Between a drone's pusher motor and its rear bulkhead goes an adapter, 150 a year, in open air at the tail. All positions are from the motor's axis: the motor is 44 mm in diameter and its flat base has four M4 threads at radius 15 mm, the bulkhead has four M3 threads at radius 25 mm on the same diagonals, with clearance holes for the M4 heads, and between the diagonals it has four 14 mm openings at radius 19 mm that must stay free for cooling air and the motor's leads. The propeller pushes the motor toward the bulkhead with 55 N and twists it with up to 1.8 N m.

Both sets of screws lie on the same diagonals and the openings lie between them, so the shape is a cross. A full disc would cover the air.

The arms are 11 mm wide. The centre of an opening lies 19 × sin 45° = 13.4 mm from an arm's midline. Less half the arm and the opening's radius, that leaves 0.9 mm free. A middle disc of 12 mm radius just reaches the openings' edges.

Thrust presses the cross flat on the bulkhead. The torque puts 1.8 / (4 × 0.025) = 18 N on each M3 screw. Loads are low, so 3 mm of 6061-T6 is ample, and 3.2 mm of metal stands to each side of the M4 holes.

The M4 screws go in first, from the bulkhead's side, and the M3 screws afterwards from behind. These have button heads 5.7 mm wide, which just pass the motor, with 25 − 22 − 2.85 = 0.15 mm to spare. A flat outline with nine round holes is laser work. It is deburred and then anodised for the weather.

The model, in build123d:

```python
"""Cross mount."""

import math
from build123d import *

M3_CLEAR = 3.4
M4_CLEAR = 4.5
CROSS_THICK, CROSS_ARM, CROSS_INNER_R, CROSS_OUTER_R = 3, 11, 15, 25  # motor base: four M4 on a 30 circle


def circled(radius, count, start=0):
    return [(radius * math.cos(a), radius * math.sin(a)) for a in (math.radians(start + 360 * k / count) for k in range(count))]


def holes(d, places):
    """Round holes in the sketch that is being drawn."""
    with Locations(*places):
        Circle(d / 2, mode=Mode.SUBTRACT)


with BuildPart() as cross:
    with BuildSketch():
        for angle in (45, -45):
            SlotCenterToCenter(2 * CROSS_OUTER_R, CROSS_ARM, rotation=angle)
        Circle(12)
        holes(12, [(0, 0)])
        holes(M4_CLEAR, circled(CROSS_INNER_R, 4, 45))
        holes(M3_CLEAR, circled(CROSS_OUTER_R, 4, 45))
    extrude(amount=CROSS_THICK)

result = cross.part
```
